Needed: a removable lid for a motor's terminal box, 2,000 a year, proof against hose water. Heights are from the box's underside, positions (x to the rear, y across) from its middle.

- The box's rim is 246 x 186 mm in plan, with its corners cut off at 45 degrees, 20 mm along each side. It lies on a plane through height 57 mm that falls 15 degrees to the rear.
- Vertical M5 threads in the box at (±105, ±76). Each screw has a 1 mm sealing washer, 9 mm across.
- A foam gasket, 3 mm thick when free, lies on the rim and should end up at 2 mm.
- Stiff power cables bend inside: keep the space over the terminals free up to a height of 100 mm.
- The whole motor may not stand higher than 148 mm above the box's underside.

The lid is a deep shell at the rear and a shallow one at the front, so I die cast it in A380 with 3 mm walls and 1 degree of draft. Its top is at 112 mm, which leaves the inside free up to 109 mm. A bevel runs along the top edge of the four sides, 5 mm wide and 9 mm high; the steps at the corners have none.

The walls step inwards at the four corners. That puts the screws outside the closed room, with their heads in the open where a key reaches them from above. The joint slopes but the screws are vertical, so each seat is milled level, 10 mm across. Head and washer then bear flat.

Round each screw a 9 mm stop reaches through the gasket to the box. It holds the gap at 2 mm and squeezes the foam by a third. A rim 9 mm high stiffens the edge between the screws.

The part in FreeCAD (millimetres):

```python
"""Lid."""

import FreeCAD as App
import Part
from FreeCAD import Vector
from math import cos, radians, sin, sqrt, tan

CAST_DRAFT = 3
BOX_L = 246
BOX_W = 186
BOX_H = 112
BOX_CORNER = 20
JOINT_H = 57
JOINT_SLOPE = 15
RIM_H = 9
RIM_STEP = 3
BOX_DRAFT = 1
LID_WALL = 3
LID_BEVEL_W, LID_BEVEL_H, NOTCH_U, NOTCH_V, NOTCH_R = 5, 9, 95, 66, 6
LID_SCREWS = [(a * 105, b * 76) for a in (1, -1) for b in (1, -1)]
LID_SEAT = 5.5
LID_CBORE = 10
GASKET_GAP = 2
LID_STOP_D = 9
LID_LIFT = GASKET_GAP / cos(radians(JOINT_SLOPE))
CLEARANCE = {2: 2.4, 3: 3.4, 4: 4.5, 5: 5.5, 6: 6.6}


def lean(height, angle):
    return height * tan(radians(angle))


def joint_height(u):
    return JOINT_H - lean(u, JOINT_SLOPE)


def joint_plane(lift=0):
    return App.Placement(Vector(0, 0, JOINT_H + lift), App.Rotation(Vector(0, 1, 0), JOINT_SLOPE))


def below_joint(lift=0):
    """A block that fills the space under the joint plane."""
    block = Part.makeBox(2 * BOX_L, 2 * BOX_W, 2 * BOX_H, Vector(-BOX_L, -BOX_W, -2 * BOX_H))
    return block.transformed(joint_plane(lift).toMatrix())


def rounded_polygon(points, radii):
    """A closed wire through the points, each corner rounded to its radius."""
    arcs = []
    for i, (p, r) in enumerate(zip(points, radii)):
        back = (points[i - 1] - p).normalize()
        ahead = (points[(i + 1) % len(points)] - p).normalize()
        half = back.getAngle(ahead) / 2
        start, end = p + back * (r / tan(half)), p + ahead * (r / tan(half))
        middle = p + (back + ahead).normalize() * (r / sin(half) - r)
        arcs.append((start, middle, end))
    edges = []
    for i, (start, middle, end) in enumerate(arcs):
        edges.append(Part.Arc(start, middle, end).toShape())
        edges.append(Part.LineSegment(end, arcs[(i + 1) % len(arcs)][0]).toShape())
    return Part.Wire(edges)


def box_outline(plane, inset, notch=None):
    """The box's plan, inset from the rim, on a level or sloping plane; notch: inset of the four screw notches."""
    u, v = BOX_L / 2 - inset, BOX_W / 2 - inset
    corner = BOX_CORNER - inset * (2 - sqrt(2))
    if notch is None:
        quarter = [(u, v - corner, 4), (u - corner, v, 4)]
    else:
        quarter = [(u, NOTCH_V - notch, 2), (NOTCH_U - notch, NOTCH_V - notch, NOTCH_R + notch), (NOTCH_U - notch, v, 2)]
    half = quarter + [(-a, b, r) for a, b, r in reversed(quarter)]
    corners = half + [(-a, -b, r) for a, b, r in half]
    x_dir = plane.Rotation.multVec(Vector(1, 0, 0))
    points = [plane.multVec(Vector(a / x_dir.x, b, 0)) for a, b, r in corners]
    return rounded_polygon(points, [r for a, b, r in corners])


def lid_level(z, inset=0, bevel=0):
    """The lid's wall at height z."""
    draft = lean(z - joint_height(BOX_L / 2), BOX_DRAFT)
    plane = App.Placement(Vector(0, 0, z), App.Rotation())
    return box_outline(plane, RIM_STEP + inset + draft + bevel, inset + draft - 1)


def lid_casting():
    low, shoulder = joint_height(BOX_L / 2), BOX_H - LID_BEVEL_H
    body = Part.makeLoft([lid_level(low), lid_level(shoulder), lid_level(BOX_H, bevel=LID_BEVEL_W)], True, True)
    rim = Part.makeLoft([box_outline(joint_plane(), 0),
                         box_outline(joint_plane(LID_LIFT + RIM_H), lean(RIM_H, CAST_DRAFT))], True, True)
    lid = body.fuse(rim).cut(below_joint(LID_LIFT))
    stops = [Part.makeCone(LID_STOP_D / 2 - lean(RIM_H / 2, CAST_DRAFT), LID_STOP_D / 2 + lean(RIM_H / 2, CAST_DRAFT),
                           RIM_H, Vector(u, v, joint_height(u) - RIM_H / 2)) for u, v in LID_SCREWS]
    lid = lid.multiFuse(stops).cut(below_joint())
    cavity = Part.makeLoft([lid_level(low, LID_WALL), lid_level(shoulder - 1, LID_WALL),
                            lid_level(BOX_H - LID_WALL, LID_WALL, LID_BEVEL_W - 1)], True, True)
    return lid.cut(cavity)


LID_SEATS = [(u, v, joint_height(u) + LID_LIFT + LID_SEAT) for u, v in LID_SCREWS]

lid = lid_casting()
for u, v, z in LID_SEATS:
    lid = lid.cut(Part.makeCylinder(LID_CBORE / 2, RIM_H, Vector(u, v, z)))
    lid = lid.cut(Part.makeCylinder(CLEARANCE[5] / 2, BOX_H, Vector(u, v, 0)))

result = lid.removeSplitter()
Part.show(result)
```
